Needed 300 times a year: a beam that shares the front load of an indoor carrier, up to 4 kN, between two castors and rocks ±3° with the floor. Measured from its pivot axis, a 32 mm pin is pressed through it between seats 27.4 mm apart, with 24.4 mm between their bushes' collars, the castors' pads are 104 mm square with their tops 27.5 mm up and centred 200 mm to each side, the castors' wheels trail by 25 mm, and two rubber stops of 40 mm diameter have their tops 42.5 mm down and 72 mm to each side. Above the pivot a 56 × 18 mm strain sensor, range 250 microstrain, is held by two M5 screws 40 mm apart and weighs the load through the beam's bending.

Each castor pushes up with 2 kN at 200 mm. I cut the beam from 20 mm S355 plate, standing on edge, so depth does the work. The highest bending stress is about 60 MPa, where the limb is 31 mm deep, 116 mm out from the pivot, with that castor's trail swung outward.

The underside falls toward the pivot by 3° from each side, so at the end of its travel the beam lands flat on the rubber stop and not on an edge. The limbs step up to the castor pads, whose tops lie above the pivot.

Over the pin the top dips to a flat land 40 mm above the axis. There 400 N m gives 19 MPa, or 90 microstrain, well inside the sensor's range. This land is ground and tapped M5, and the pin's seat is bored. Two windows, one on each side of the pivot, save about 0.6 kg where the stress is low.

The model, in CadQuery:

```python
"""Castor beam, drawn on its side: the pivot axis is z, through the origin, and y is up."""

import math
import cadquery as cq

PITCH = {3: 0.5, 4: 0.7, 5: 0.8, 6: 1, 8: 1.25}
LEAD_IN = 0.5


def pair(x, y):
    return [(-x, y), (x, y)]


BASE_Z = 25
BASE_T = 10
FLOOR = BASE_Z + BASE_T
WHEEL_D = 175
AXLE_Z = WHEEL_D / 2
FRONT_CASTOR_X = 200
ROCK = 3
ARM_T = 20
PAD_T = 10
PIN_BOSS_D = 32
GAUGE_SEAT = 40
GAUGE_L = 56
GAUGE_SCREWS = pair(20, 0)
GAUGE_THREAD = 10
ARM_WINDOW = [(-30, -16, 10), (-30, 20, 10), (-88, 20, 10), (-78, -16, 10)]
BUFFER_D, BUFFER_H, BUFFER_ARM = 40, 10, 72
CASTOR_H = 105


def plate(corners, thickness):
    """A plate, centred on z = 0, through corners (u, v) or (u, v, radius)."""
    body = (
        cq.Workplane("XY", origin=(0, 0, -thickness / 2))
        .polyline([c[:2] for c in corners])
        .close()
        .extrude(thickness)
    )
    for u, v, *radius in corners:
        if radius:
            corner = cq.selectors.NearestToPointSelector((u, v, 0))
            body = body.edges("|Z").edges(corner).fillet(radius[0])
    return body


def blind_thread(body, plane, places, size, depth):
    """Tapped holes into the plane, drilled three pitches deeper."""
    core, drilled = size - PITCH[size], depth + 3 * PITCH[size]
    return (
        body.copyWorkplane(cq.Workplane(plane))
        .pushPoints(places)
        .cboreHole(core, size, depth, drilled)
    )


CASTOR_SEAT = CASTOR_H + PAD_T - AXLE_Z
BELLY, BELLY_END = (AXLE_Z - FLOOR - BUFFER_H) / math.cos(math.radians(ROCK)), BUFFER_ARM + BUFFER_D / 2
BELLY_LINE = [(u, abs(u) * math.tan(math.radians(ROCK)) - BELLY) for u in (-BELLY_END, 0, BELLY_END)]
GAUGE_LAND = [(u, v, 10) for u, v in pair(-GAUGE_L / 2 - 6, GAUGE_SEAT)]
GAUGE = cq.Plane(origin=(0, GAUGE_SEAT, 0), xDir=(1, 0, 0), normal=(0, 1, 0))


def castor_limb(reach):
    """The corners of an arm from its belly out to a castor at that reach."""
    return [(BELLY_END + 12, CASTOR_SEAT, 15), (reach + 40, CASTOR_SEAT), (reach + 40, CASTOR_SEAT + 14, 5), (BELLY_END, CASTOR_SEAT + 34, 40)]


def pivoted_arm(corners):
    window = plate(ARM_WINDOW, 2 * ARM_T)
    arm = (
        plate(BELLY_LINE + corners, ARM_T)
        .cut(window)
        .cut(window.mirror("YZ"))
        .faces(">Z")
        .workplane(origin=(0, 0, 0))
        .pushPoints([(0, 0)])
        .cskHole(PIN_BOSS_D, PIN_BOSS_D + 2 * LEAD_IN, 90)
    )
    return blind_thread(arm, GAUGE, GAUGE_SCREWS, 5, GAUGE_THREAD)


limb = castor_limb(FRONT_CASTOR_X)
beam = pivoted_arm(limb + GAUGE_LAND + [(-c[0], *c[1:]) for c in limb[::-1]])

result = beam
```
